A camera drone stands on two round skids of 10 mm diameter, and near each end of a skid it needs a soft foot that cushions the landing and grips smooth ground. Between the skid's central fitting and its tip, 149 mm is bare, which must also hold two keeper rings, 19 mm across and 2 mm thick, one against each end of the foot. Normally a foot takes 60 N in a hard landing, or 121 N if one comes down first; the skid's axis should stand 10 to 12 mm over the ground, and 1,200 feet are needed a year.

I make the foot as a foam sleeve, 78 mm long and 21 mm across, which puts the skid's axis 10.5 mm over the ground. The length spreads the load along the skid.

The bore is 9 mm on a 10 mm skid. The sleeve is stretched on and grips without glue, so a worn one can be changed.

It is foamed in a split mould round a core that draws out endwise. This gives the ribbed outside in one step: six round grooves, 0.7 mm deep, divide it into seven ribs that grip the ground. The grooves are shallow and open outward, so the mould's halves release them. The outer edges have a 1 mm radius, which leaves a flat end 19 mm across for the keeper ring.

The part in OpenSCAD (millimetres):

```openscad
// Skid sleeve.

$fn = 96;

SLEEVE_D = 21;
SLEEVE_L = 78;
SKID_D = 10;
SKID_RING = [19, 2];
SLEEVE_RIBS = 7;
SLEEVE_GROOVE = [1.5, 0.7];  // radius and depth of the grooves between the ribs

radius = SLEEVE_GROOVE[0];
depth = SLEEVE_GROOVE[1];
fillet_r = (SLEEVE_D - SKID_RING[0]) / 2;


// Round holes in a sketch.
module holes(spots, d) {
    for (p = spots)
        translate(p) circle(d = d);
}

module section() {
    difference() {
        hull() {
            translate([(SKID_D - 1) / 2, 0])
                square([(SLEEVE_D - SKID_D + 1) / 2 - fillet_r, SLEEVE_L]);
            for (z = [fillet_r, SLEEVE_L - fillet_r])
                translate([SLEEVE_D / 2 - fillet_r, z]) circle(fillet_r);
        }
        holes([for (k = [1 : SLEEVE_RIBS - 1])
                  [SLEEVE_D / 2 + radius - depth, SLEEVE_L * k / SLEEVE_RIBS]],
              2 * radius);
    }
}

rotate_extrude() section();
```
